This part holds the knee motor of a powered prosthetic leg upright between two side plates, and stops the knee and its drive carriage. Datum: motor axis and gearhead face; sizes in mm.
- Gearhead: 32 across, pilot 16, four M3 on a 26 circle, shaft down. A coupling, 14 across, turns below.
- Plates: inner faces at 23 either side. M3 screws 9 behind the axis at heights −12, +20 and +52; a 4 mm dowel at +4.
- Knee block, straight: comes down to height +11.6, 31.7 behind, with 3.3 kN.
- Knee block, fully bent: two ears, 5 to 16 either side of the middle, come forward to 42.1 behind at about +6, with 2.6 kN.
- Carriage head: rises round the axis to −12 and must stop there, with up to 2.7 kN. It can be met 24 behind. It is 21 wide round the axis, 27.5 at 13.5 behind and 30 from 20 behind.
- Tie rods: one on each side, 15.9 to 19.9 from the middle, move with the knee and come forward to 15 behind.
- Knee block, between its stops: swings forward to 20.5 behind, at about +33.

All stops should land softly first. Dry laboratory; three a year.

Motor alignment and all three stops depend on each other, so I put them in one block of 7075, milled and bored from both ends. No mould pays at three a year.

The block is 46 wide, to fill the gap between the plates, and 88 high. Bores of 32.4 from above and below leave a 4 mm floor, which takes the gearhead's pilot and screws. The lower bore gives the coupling room.

A ledge 30 wide stands out behind. Its top stops the straight knee, its rear face the bent knee, and a step beneath it the carriage. Each stop has one or two rubber pads, 3 thick, in pockets 2.2 deep. They stand 0.8 proud, so the blow is softened before metal meets metal. The pockets are wider than the pads, since squeezed rubber needs somewhere to go: by 1.2 on top and at the rear, and by 3.2 under the step.

The carriage head is flat, and leaves the rubber under the step nothing but its pockets. These are 9.2 across and hold 146 mm³ each. A pad of 8 has 151, so the head would stay on its rubber and never quite meet metal; the two pads there are 6 across, and have 85. The pad on top is 10 across. It has 236 and its pocket 217, but the knee block is rounded to 6.5 there, which leaves the rubber over 30 more.

The two rear pads are 6 across as well, in pockets of 7.2, which hold 90 mm³ for 85 of rubber, 8 either side of the middle. Pads of 8, 9 either side, would leave each ear, rounded to 8.5, a strip of ledge only 1.1 wide; 1.3 kN would press there with about 1340 MPa, and 7075 dents from about 840. With the smaller pockets each ear lands on 3.1, with about 790 MPa.

Under the step, a recess 28.4 wide lets the carriage head rise into the holder. That saves height.

CAD program (build123d, mm):

```python
"""Motor holder. The origin is on the motor's axis at the holder's underside, 22 below the gearhead's face; y points behind, z up."""

from math import acos, atan2, ceil, cos, hypot, pi, radians, sin
from build123d import *

KNEE_Y, KNEE_Z, KNEE_FLEXION = 16, 505, 95
PITCH = {2: 0.4, 2.5: 0.45, 3: 0.5, 4: 0.7, 5: 0.8, 6: 1, 8: 1.25}  # ISO 261, coarse
CLEAR = {2: 2.4, 2.5: 2.9, 3: 3.4, 4: 4.5, 5: 5.5, 6: 6.6}  # ISO 273, medium
DOWEL = (4, 8)  # ISO 2338
LEAD_IN = 0.4
PRESS = 0.02
CRANK_R, CRANK_DIP, EYE_R = 26, 35, 6.5  # the lever is longest in the middle of the knee's range
CRANK = (-CRANK_R * cos(radians(CRANK_DIP)), -CRANK_R * sin(radians(CRANK_DIP)))
LOCK_ARM = 27
EAR_R = 8.5
FRAME_HALF = 23
HOLDER_SCREWS = [(-44, z) for z in (-45, -13, 19)]
FRAME_DOWELS = [(-32, -222.5), (-44, -29)]
SCREW_Y = -37
HOLDER_Z, HOLDER_H, HOLDER_FRONT, HOLDER_BACK, HOLDER_R, SLEEVE_R, SLEEVE_H = 450, 88, 9, 13.5, 18, 20, 37
MOTOR_FACE = 22
MOTOR_FLOOR = 4
GEARHEAD_BORE = 32.4
GEARHEAD_PILOT = 16
GEARHEAD_PCD = 26
HEAD_ROOM_HALF, BUFFER_HALF, BUFFER_BACK, BUFFER_PAD = 14.2, 13.5, 30, (8, 24)  # the carriage's head runs into the holder from below, up to two pads
BUFFER_POCKET_D = 9.2  # for pads of 6: the head is flat, so all the squeezed rubber must fit in here
PAD_D, PAD_T, PAD_PROUD, PAD_PLAY = 10, 3, 0.8, 0.6  # once a pad is squeezed, the block lands on metal
LEDGE_HALF, LEDGE_H, FLEXION_PAD_D, FLEXION_PAD_X, FLEXION_PAD_DOWN = 15, 13, 6, 8, 6  # leaves each ear 3.1 of ledge to land on
CARRIAGE_Z = 305
CARRIAGE_L = 106
CARRIAGE_STROKE = 49
X, Y, Z = Vector(1, 0, 0), Vector(0, 1, 0), Vector(0, 0, 1)
BOTH = (1, -1)


def ring_of(diameter, count, start=0):
    return [polar(diameter / 2, start + 360 * k / count) for k in range(count)]


def level(z):
    return Plane.XY.offset(z)


def facing(point, out):
    """The place of a part whose own z looks along out."""
    return Plane(origin=point, x_dir=Y if abs(out.X) > 0.9 else (X - out * out.X).normalized(), z_dir=out).location


def wrap(circles):
    """The outline of a band drawn counter-clockwise round circles (u, v, r); it passes a negative radius as a hollow."""
    spans = []
    for (u0, v0, r0), (u1, v1, r1) in zip(circles, circles[1:] + circles[:1]):
        out = atan2(v1 - v0, u1 - u0) - acos((r0 - r1) / hypot(u1 - u0, v1 - v0))
        spans.append((out, (u0 + r0 * cos(out), v0 + r0 * sin(out)), (u1 + r1 * cos(out), v1 + r1 * sin(out))))
    with BuildSketch(mode=Mode.PRIVATE) as sketch:
        with BuildLine():
            for (u, v, r), (before, _, start), (after, end, onward) in zip(circles, spans[-1:] + spans, spans):
                turn = (after - before) % (2 * pi) if r > 0 else -((before - after) % (2 * pi))
                if r and 1e-6 < abs(turn) < 2 * pi - 1e-6:
                    ThreePointArc(start, (u + r * cos(before + turn / 2), v + r * sin(before + turn / 2)), end)
                Line(end, onward)
        make_face()
    return sketch.sketch


def corners(points):
    """A counter-clockwise polygon of (u, v, corner radius)."""
    circles = []
    for a, b, c in zip(points[-1:] + points, points, points[1:] + points[:1]):
        come, go = atan2(b[1] - a[1], b[0] - a[0]), atan2(c[1] - b[1], c[0] - b[0])
        turn = (go - come + pi) % (2 * pi) - pi
        r, inward = b[2] if turn > 0 else -b[2], come + turn / 2 + pi / 2
        circles.append((b[0] + r / cos(turn / 2) * cos(inward), b[1] + r / cos(turn / 2) * sin(inward), r))
    return wrap(circles)


def block(u0, u1, v0, v1, r=0):
    return corners([(u0, v0, r), (u1, v0, r), (u1, v1, r), (u0, v1, r)])


def plate(outline, plane, thickness, mode=Mode.ADD):
    extrude(plane * outline, amount=abs(thickness), dir=plane.z_dir * (1 if thickness > 0 else -1), mode=mode)


def spun(profile):
    """The solid of a half section of (radius, z), turned about z."""
    with BuildPart(mode=Mode.PRIVATE) as part:
        with BuildSketch(Plane.XZ):
            Polygon(*[p for p, q in zip(profile, profile[1:] + profile[:1]) if p != q], align=None)
        revolve(axis=Axis.Z)
    return part.part


def holes(points, out, *steps, lead=0, far=0):
    """Holes from the face that looks along out; steps as (diameter, depth); lead and far chamfer the two mouths."""
    line = [(d / 2, -z) for (d, depth), (_, start) in zip(steps, ((0, 0), *steps)) for z in (start, depth)]
    (r0, _), (r1, z1) = line[0], line[-1]
    tool = spun([(0, 0), (r0 + lead, 0), (r0, -lead), *line[1:-1], (r1, z1 + far), (r1 + far, z1), (0, z1)])
    with Locations(*[facing(p, out) for p in points]):
        add(tool, mode=Mode.SUBTRACT)


def tapped(points, out, d, engaged):
    """Blind threads for screws that go in by engaged."""
    thread = ceil(2 * (engaged + 1.5 * PITCH[d]) + 0.2) / 2
    holes(points, out, (d, thread), (round(d - PITCH[d] + 0.01, 1), ceil(2 * (thread + 1.6 * PITCH[d])) / 2))


def on_side(x, points):
    return [(x, y, z) for y, z in points]


def on_level(z, points):
    return [(x, y, z) for x, y in points]


LEDGE_TOP = KNEE_Z + CRANK[1] - EYE_R - PAD_PROUD - HOLDER_Z
LEDGE_BACK = KNEE_Y + polar(LOCK_ARM, -KNEE_FLEXION)[0] - EAR_R - PAD_PROUD - SCREW_Y
PAD_Y = KNEE_Y + CRANK[0] - SCREW_Y
FLEXION_PADS = [(hand * FLEXION_PAD_X, LEDGE_BACK, LEDGE_TOP - FLEXION_PAD_DOWN) for hand in BOTH]
BUFFER_Z = CARRIAGE_Z + CARRIAGE_L + CARRIAGE_STROKE + PAD_PROUD - HOLDER_Z
BUFFER_PADS = [(hand * BUFFER_PAD[0], BUFFER_PAD[1], BUFFER_Z) for hand in BOTH]
GEARHEAD_SCREWS = ring_of(GEARHEAD_PCD, 4, 45)


def holder_section(front_r):
    """The motor holder from above: a slab, with the motor's barrel standing out in front and behind."""
    with BuildSketch(mode=Mode.PRIVATE) as sketch:
        add(block(-FRAME_HALF, FRAME_HALF, -HOLDER_FRONT, HOLDER_BACK, 1))
        Circle(HOLDER_R)
        if front_r > HOLDER_R:
            add(Circle(front_r, mode=Mode.PRIVATE) & block(-FRAME_HALF, FRAME_HALF, -FRAME_HALF, 0))
        creases = [v for v in sketch.vertices() if abs(v.X) < FRAME_HALF - 1.5 and min(abs(v.Y + HOLDER_FRONT), abs(v.Y - HOLDER_BACK)) < 0.01]
        fillet(creases, 5.2)
    return sketch.sketch


def ledge_outline(half, back):
    right = [(half + 6, 0, 0), (half + 6, HOLDER_BACK, 0), (half, HOLDER_BACK, 5.2), (half, back, 0.5)]
    return corners([*right, *[(-x, y, r) for x, y, r in right[::-1]]])


frame = lambda points: [(y + KNEE_Y - SCREW_Y, z + KNEE_Z - HOLDER_Z) for y, z in points]
with BuildPart() as part:
    plate(holder_section(HOLDER_R), level(0), HOLDER_H - SLEEVE_H)
    plate(holder_section(SLEEVE_R), level(HOLDER_H), -SLEEVE_H)
    plate(ledge_outline(LEDGE_HALF, LEDGE_BACK), level(LEDGE_TOP), -LEDGE_H)  # stops the knee at both ends of its range
    plate(ledge_outline(BUFFER_HALF, BUFFER_BACK), level(LEDGE_TOP), BUFFER_Z - LEDGE_TOP)  # stops the carriage
    plate(block(-HEAD_ROOM_HALF, HEAD_ROOM_HALF, 0, BUFFER_BACK), level(0), BUFFER_Z, Mode.SUBTRACT)
    holes(BUFFER_PADS, -Z, (BUFFER_POCKET_D, PAD_T - PAD_PROUD))
    holes([(0, PAD_Y, LEDGE_TOP)], Z, (PAD_D + 2 * PAD_PLAY, PAD_T - PAD_PROUD))
    holes(FLEXION_PADS, Y, (FLEXION_PAD_D + 2 * PAD_PLAY, PAD_T - PAD_PROUD))
    holes([(0, 0, HOLDER_H)], Z, (GEARHEAD_BORE, HOLDER_H - MOTOR_FACE), lead=LEAD_IN)
    holes([(0, 0, 0)], -Z, (GEARHEAD_BORE, MOTOR_FACE - MOTOR_FLOOR), (GEARHEAD_PILOT, MOTOR_FACE))
    holes(on_level(MOTOR_FACE, GEARHEAD_SCREWS), Z, (CLEAR[3], MOTOR_FLOOR))
    for hand in BOTH:
        tapped(on_side(hand * FRAME_HALF, frame(HOLDER_SCREWS)), X * hand, 3, 6)
        holes(on_side(hand * FRAME_HALF, frame(FRAME_DOWELS[1:])), X * hand, (DOWEL[0] - PRESS, 5.5), lead=0.3)

result = part.part
```
